A robot's wrist swings ±115 degrees in a fork; a reducer bears one side, and this fixed ring bears the other while two 4 mm motor leads, with plugs up to 11 x 18 mm, pass through its middle. Measured inward from the fork cheek's outer face, the cheek is 9 mm thick with a 55 mm bore and six M4 threads on a 70 circle; the wrist's face begins at 10.5, with a 50 mm shaft seal from there to 18.5, its lip at 16.3, and a 50 mm bore ball bearing from 19 to 26, fixed in the wrist. The forearm's peak roll torque of 98 N m, shared over 80 mm between the two supports, loads it with 1.2 kN, grease must stay behind the lip, and a year's need is 300.

One piece has to centre in the fork, carry the bearing and give the seal a smooth track. C45 steel, turned, does all three. Spigot, journal and bore come from one chucking, so they run true, and the journal is ground afterwards.

The 86 mm flange is 8 thick, with its six screw heads sunk 4.5 deep. A 54.96 mm spigot fills the cheek and ends 1 mm short of the moving wrist.

The 49.99 mm journal lets the bearing slide lengthwise. Otherwise the fork's width tolerance would set this bearing against the reducer's. The ring reaches 27 mm in, with a short cone to spread the lip, which then runs near the journal's middle.

The 42 mm bore passes the plugs and leaves a 4 mm wall; its edges are chamfered for the leads. Two M4 threads in the flange take screws that push the ring out.

CAD program (OpenSCAD, mm):

```openscad
// Support ring. The cheek's outer face is z = 0 and the wrist lies toward -z; CHEEK_X and FLOOR_X are measured from the wrist's middle.

$fn = 96;
eps = 0.01;

FIT = 0.04;  // comes off a spigot

RING_SEAT_D = 55;
RING_D = 86;
RING_T = 8;
RING_BORE = 42;
JOURNAL_D = 49.99;  // the bearing floats on the journal, and the lip runs near its middle
RING_SHOULDER = 9.5;
RING_L = 27;
JOURNAL_CONE = [0.7, 1.5];  // radial, axial
RING_PCD = 70;
RING_BOLT_D = 4.5;
RING_SINK_D = 8;
RING_SINK_DEPTH = 4.5;
RING_JACK_D = 4;

spigot = (RING_SEAT_D - FIT) / 2;
journal = JOURNAL_D / 2;
inner = RING_BORE / 2;

module circle_of(pcd, count, start = 0) {
    for (k = [0 : count - 1])
        rotate([0, 0, start + k * 360 / count])
            translate([pcd / 2, 0, 0])
                children();
}

// Cylinder between two heights.
module rod(d, low, high) {
    translate([0, 0, low])
        cylinder(d = d, h = high - low);
}

module ring_body() {
    rotate_extrude($fn = 192)
        polygon([
            [inner + 1.5, RING_T],
            [RING_D / 2 - 0.5, RING_T],
            [RING_D / 2, RING_T - 0.5],
            [RING_D / 2, 0],
            [spigot, 0],
            [spigot, 0.5 - RING_SHOULDER],
            [spigot - 0.5, -RING_SHOULDER],
            [journal, -RING_SHOULDER],
            [journal, JOURNAL_CONE[1] - RING_L],
            [journal - JOURNAL_CONE[0], -RING_L],
            [inner + 1.5, -RING_L],
            [inner, 1.5 - RING_L],
            [inner, RING_T - 1.5]
        ]);
}

difference() {
    ring_body();

    circle_of(RING_PCD, 6, 30) {
        union() {
            rod(RING_BOLT_D, -eps, RING_T + eps);
            rod(RING_SINK_D, RING_T - RING_SINK_DEPTH, RING_T + eps);
        }
    }

    // screws in these push the ring out
    circle_of(RING_PCD, 2)
        rod(RING_JACK_D, -eps, RING_T + eps);
}
```
